Last member of a surgical arm: it holds a port tube at the patient and guides a tool carriage.

Datum: incision; x up the tool axis, y forward.
- Guide rail: x = 117.5 to 442.5, z = −7, seat y = −77; M3 every 25 mm from x = 142.5.
- The carriage sweeps everything ahead of y = −46. Its cable loop needs the lane z = −20.5 to −27.5.
- Feed screw: y = −62, z = 16; two blocks on the rail's seat, M3 at x = 108 and 466, z = 10 and 22. Its ø22 motor ends at x = 527.
- Arm lug on the back, y = −84, z = −23.3: M4 at x = 185, 235, 285; 4 mm pins at 165, 273; 6.5 mm cable hole at 260.
- Port clamp, y = −48, x = 73: M4 at z = −13, 3; 4 mm pins at −23, −5.
- Lid, 1.5 mm: M3 at x = 93, 535.5.
- 25 N sideways at the incision.
- 160 yearly.

Rail, feed screw, motor and cable loop have to lie side by side behind the carriage, so the spar is a trough open to the front. I mill it from a 6061-T6 block. The rail's seat and the pins for lug and clamp then belong to one accurate piece.

It is 488 long, 60 wide and 36 deep. The pocket is 55 wide and runs from x = 99 to 532, just past the motor. Its floor is 7 mm thick for the rail's threads; the side walls need only 2.5 mm. The lower end stays solid to carry the port clamp, and its back is bevelled.

An open trough is weakest in twist. It turns about its shear centre, which lies 9 mm behind the middle of the floor and so 89 mm from the tool's axis. The side load gives 25 × 89 = 2,225 Nmm. Over the 86 mm from lug screw to solid end the spar twists 2,225 × 86 / (26,000 × 7,160) = 0.0010 rad, or under 0.1 mm at the tool's axis.

The clamp's screw heads are sunk from behind.

CAD program (CadQuery, mm):

```python
"""Spar."""

import cadquery as cq

CLEARANCE = {3: 3.4, 4: 4.5}
HEAD = {4: 7}


def both(v, middle=0):
    return middle - v, middle + v


SPAR_X, SPAR_BACK, SPAR_FLOOR, SPAR_FRONT, SPAR_W = (52, 540), -84, -77, -48, 60
LUG_WAY = 260
CABLE_LANE = -23.3
INSERTION = 280
SLIDER_X = 420
SLIDER_Z = -7
SCREW_AT = (-62, 16)
BLOCK_X = (104, 462)
CLAMP_MIDDLE = 73
RAIL_PITCH, RAIL_SCREW = 25, 3
SPAR_GROMMET = (4.5, 6.5, SPAR_FLOOR - SPAR_BACK)
SPAR_RAIL_LENGTH = INSERTION + 45

# points are (x, z) on the back, and (z, x) on the floor and the front
BACK = cq.Workplane("XZ", origin=(0, SPAR_BACK, 0))
FLOOR = cq.Workplane("ZX", origin=(0, SPAR_FLOOR, 0))
FRONT = cq.Workplane("ZX", origin=(0, SPAR_FRONT, 0))

x0, x1 = SPAR_X
spar = (
    cq.Workplane("XY")
    .workplane(offset=-SPAR_W / 2)
    .polyline([(x0, SPAR_FRONT), (x0, SPAR_FRONT - 14), (x0 + 38, SPAR_BACK), (x1, SPAR_BACK), (x1, SPAR_FRONT)])
    .close()
    .extrude(SPAR_W)
)
for x, y, radius in [(x0, SPAR_FRONT - 14, 5), (x0 + 38, SPAR_BACK, 20), (x1, SPAR_BACK, 8)]:
    spar = spar.edges(cq.selectors.NearestToPointSelector((x, y, 0))).fillet(radius)

pocket = (
    cq.Workplane("XZ", origin=((99 + x1 - 8) / 2, SPAR_FRONT, 0))
    .rect(x1 - 8 - 99, SPAR_W - 5)
    .extrude(SPAR_FRONT - SPAR_FLOOR)
    .edges("|Y")
    .fillet(4.5)
)
spar = spar.cut(pocket)

# Tapped holes for the rail
count = int((SPAR_RAIL_LENGTH - 30) // RAIL_PITCH)
rail_middle = SLIDER_X - INSERTION - 22.5 + SPAR_RAIL_LENGTH / 2
rail_seats = [(rail_middle + (k - count / 2) * RAIL_PITCH, SLIDER_Z) for k in range(count + 1)]
spar = spar.copyWorkplane(BACK).pushPoints(rail_seats).hole(RAIL_SCREW)

# Tapped holes for the cover
spar = spar.copyWorkplane(FRONT).pushPoints([(0, 93), (0, 535.5)]).hole(3, 6.6)

# Lug bolts and dowels
spar = (
    spar.copyWorkplane(FLOOR)
    .pushPoints([(CABLE_LANE, x) for x in (185, 235, 285)])
    .cboreHole(CLEARANCE[4], HEAD[4] + 0.7, 2)
)
spar = spar.copyWorkplane(BACK).pushPoints([(x, CABLE_LANE) for x in (165, 273)]).hole(4)

# Clamp dowels and bolts
spar = (
    spar.copyWorkplane(FRONT)
    .pushPoints([(z, CLAMP_MIDDLE) for z in (-23, -5)])  # they set the cannula on the instrument's axis
    .hole(4, 7.2)
)
spar = (
    spar.copyWorkplane(BACK)
    .pushPoints([(CLAMP_MIDDLE, z) for z in (-13, 3)])
    .cboreHole(CLEARANCE[4], HEAD[4] + 0.7, SPAR_FRONT - 12 - SPAR_BACK)
)

# Countersunk block bolts
spar = (
    spar.copyWorkplane(BACK)
    .pushPoints([(x + 4, z) for x in BLOCK_X for z in both(6, SCREW_AT[1])])
    .cskHole(CLEARANCE[3], 2.24 * 3, 90, 12)
)

# Cable grommet
spar = spar.copyWorkplane(BACK).pushPoints([(LUG_WAY, CABLE_LANE)]).hole(SPAR_GROMMET[1], SPAR_GROMMET[2])

result = spar
```
